A plug for solar cable has a live socket contact inside an insulating nose. This part closes the nose's tip round the entry hole, keeps fingers off the socket and leads the mating pin in. Depths are from the tip's face.

- Nose: polycarbonate, 8.0 outside; bore 6.3 at the tip, 6.26 at 2.4 deep, then a step to 5.87.
- Socket: its end is 4.5 deep, with an opening of 4.2. Don't touch it.
- Mating pin: 4.0 across, tip radius 0.7, may arrive slightly off centre.
- Goes in from the tip, ends flush and stays for life without a loose fastener.
- 1000 V DC, outdoors; 200,000 a year.

Ultrasonic welding needs no extra piece and suits two parts of the same plastic, so this is a polycarbonate moulding like the nose.

The body is 6.3 mm across and 3.7 long. A 0.3 mm chamfer at the inner end starts it in the 5.87 mm bore; behind the chamfer it is 0.38 mm too large on the diameter, over 1 mm of depth. That ring melts in shear as the guide is driven flush. The 0.8 mm left before the socket takes the flash.

The bore is 4.2 mm at its inner end, which clears the pin by 0.1 a side, and opens to 4.8 at the face to catch it. Bore and outside taper the same way, so the wall stays near 1 mm between the chamfered ends and the part draws straight off its core.

CAD program (build123d, mm):

```python
"""Pin guide. It keeps fingers from the socket and leads the mate's pin in."""

from math import radians, tan
from build123d import *

draft = 0.5
slope = tan(radians(draft))
guide_d, guide_bore, guide_l = 6.3, 4.2, 3.7  # insulating guide in the nose's tip, with room behind it for the weld's flash
weld_lead = 0.3


def turned(*points):
    """A body of revolution about z, from (diameter, z) along its outline."""
    with BuildPart() as body:
        with BuildSketch(Plane.XZ):
            Polygon((0, points[0][1]), *[(d / 2, z) for d, z in points], (0, points[-1][1]), align=None)
        revolve()
    return body.part


def widened(d, length):
    return d + 2 * slope * length


def guide_room():
    return turned((guide_bore + 0.6, 0), (widened(guide_bore, guide_l - 0.5), 0.5), (guide_bore, guide_l))


with BuildPart() as guide:
    add(turned((guide_d, 0), (widened(guide_d, -guide_l), guide_l)))
    chamfer(guide.edges().sort_by(Axis.Z)[-1], weld_lead)
    add(guide_room(), mode=Mode.SUBTRACT)

result = guide.part
```
